This plate is the backbone of a robot's sheet gripper. Positions are from its centre.

- Behind it stands an 80 mm square block, with four M6 screws at (±28, ±28) mm.
- In front lie two rails, each 22 mm wide, along y = ±132 mm. Each is held by M5 screws at x = ±98 mm, which need threads in this plate.
- A vacuum manifold, 34 × 50 mm, sits in the middle on M4 screws at (0, ±16) mm.
- Suction cups hang on the rails, as far out as (164, 269) mm. A knock of 150 N can hit any one of them, square to the plate.
- It rides on the robot's wrist, so it should be light.
- Yearly need: 1,000.

Load enters at four rail screws and leaves at one central block, so metal is useful only along the lines between them. That gives an X. Its area is about 55% of the rectangle round it, and the plate weighs some 0.65 kg in place of 1.2 kg.

It is laser-cut from 6 mm 7075. If one leg took the whole knock, the moment at the block's corner would be 150 × 260 = 39,000 N mm. On a leg about 60 mm wide that is 108 MPa, far below the alloy's yield. The inner corners, where the legs meet, have 14 mm radii to spread this stress. Each leg ends in a 50 mm wide tip that backs the rail over its full 22 mm, so the single M5 screw can resist the rail's twisting. All rail and manifold threads go right through.

The model, in CadQuery:

```python
"""X plate."""

import cadquery as cq

CLEARANCE = {2.5: 2.9, 3: 3.4, 4: 4.5, 5: 5.5, 6: 6.6, 12: 13.5}
BLOCK_SCREWS = 56
FRAME_T = 6
RAIL_Z = 132
RAIL_WIDTH = 22
X_WAIST, X_NOTCH, X_TIP, X_SCREW = 46, 54, (74, 124), 98
MANIFOLD_SCREWS = 32


def corners(w, h):
    return [(i * w / 2, j * h / 2) for i, j in ((1, 1), (-1, 1), (-1, -1), (1, -1))]


BLOCK_SPOTS = corners(BLOCK_SCREWS, BLOCK_SCREWS)
MANIFOLD_SPOTS = [(0, MANIFOLD_SCREWS / 2), (0, -MANIFOLD_SCREWS / 2)]


def x_plate_outline():
    top = RAIL_Z + RAIL_WIDTH / 2
    quarter = [(X_WAIST, 0), (X_TIP[1], top - RAIL_WIDTH), (X_TIP[1], top), (X_TIP[0], top), (0, X_NOTCH)]
    half = quarter + [(-x, y) for x, y in quarter[-2:0:-1]]
    return half + [(-x, -y) for x, y in half]


plate = (
    cq.Workplane("XY")
    .polyline(x_plate_outline())
    .close()
    .extrude(FRAME_T)
    .edges("|Z")
    .filter(lambda e: abs(e.Center().y) < RAIL_Z / 2)
    .fillet(14)
    .edges("|Z")
    .filter(lambda e: abs(e.Center().y) > RAIL_Z - RAIL_WIDTH)
    .fillet(4)
)

result = (
    plate.faces(">Z")
    .workplane(origin=(0, 0, FRAME_T))
    .pushPoints(BLOCK_SPOTS)
    .hole(CLEARANCE[6])
    .pushPoints(corners(2 * X_SCREW, 2 * RAIL_Z))
    .hole(5)
    .pushPoints(MANIFOLD_SPOTS)
    .hole(4)
)
```
